Refrigerant vapour enters a car's condenser through a bolted port. Design the short pipe that leads into it, 100,000 a year.

The port's flat face is the datum. Behind it lies a bore of 10.2 mm, 8 mm deep, which continues as an 8 mm passage. An O-ring with 1.5 mm cord seals round the pipe in a recess 12.4 mm across and 2.5 mm deep at the face. On the face lies an aluminium flange, 8 mm thick with a 10.1 mm hole, which one bolt holds down. It must hold the pipe against the pressure. The car's own line is joined on further out and needs at least 45 mm of straight pipe beyond the flange.

Pressure is up to 30 bar, which pushes the pipe out with about 360 N.

The port and the flange call for a 10 mm outside diameter, and the run is straight, so this is a sawn length of drawn 3003-H14 tube, chamfered at the end in the port. It is brazed into the flange, aluminium to aluminium.

A 1 mm wall gives an 8 mm bore, the same as the passage, so the flow meets no step. At 30 bar the hoop stress is 3 x 8 / 2 = 12 MPa. Brazing softens the tube to a yield of about 40 MPa, which still leaves a factor of three. The braze in the flange covers about 250 mm², so 360 N shears it at only 1.4 MPa.

The length is 65 mm: 7 mm in the port, which stops 1 mm short of the bore's floor so that the flange can seat, 8 mm in the flange, and 50 mm beyond for the car's line.

A square end in the port could cut the O-ring with its sharp edge: in the recess the ring stands in to 12.4 - 2 x 1.5 = 9.4 mm, and the pipe is 10 mm across. So this end has an outside chamfer, 0.5 mm deep and 1.5 mm long, free of burrs. That brings its tip down to 9 mm, which enters the ring freely. The chamfer ends 7 - 1.5 = 5.5 mm behind the port's face, so the ring, in the first 2.5 mm, seals on the full 10 mm.

CAD program (OpenSCAD, mm):

```openscad
// Gas pipe.

$fn = 96;

PIPE_D = 10;
PIPE_WALL = 1;
SPIGOT = 7;
// leads the end in the port through the O-ring
CHAMFER = 0.5;
CHAMFER_LENGTH = 1.5;

GAS_PIPE_END = 58;
d = PIPE_D;
wall = PIPE_WALL;
start = -SPIGOT;
end = GAS_PIPE_END;

rotate_extrude()
    polygon([
        [d / 2 - wall, start],
        [d / 2 - CHAMFER, start],
        [d / 2, start + CHAMFER_LENGTH],
        [d / 2, end],
        [d / 2 - wall, end],
    ]);
```
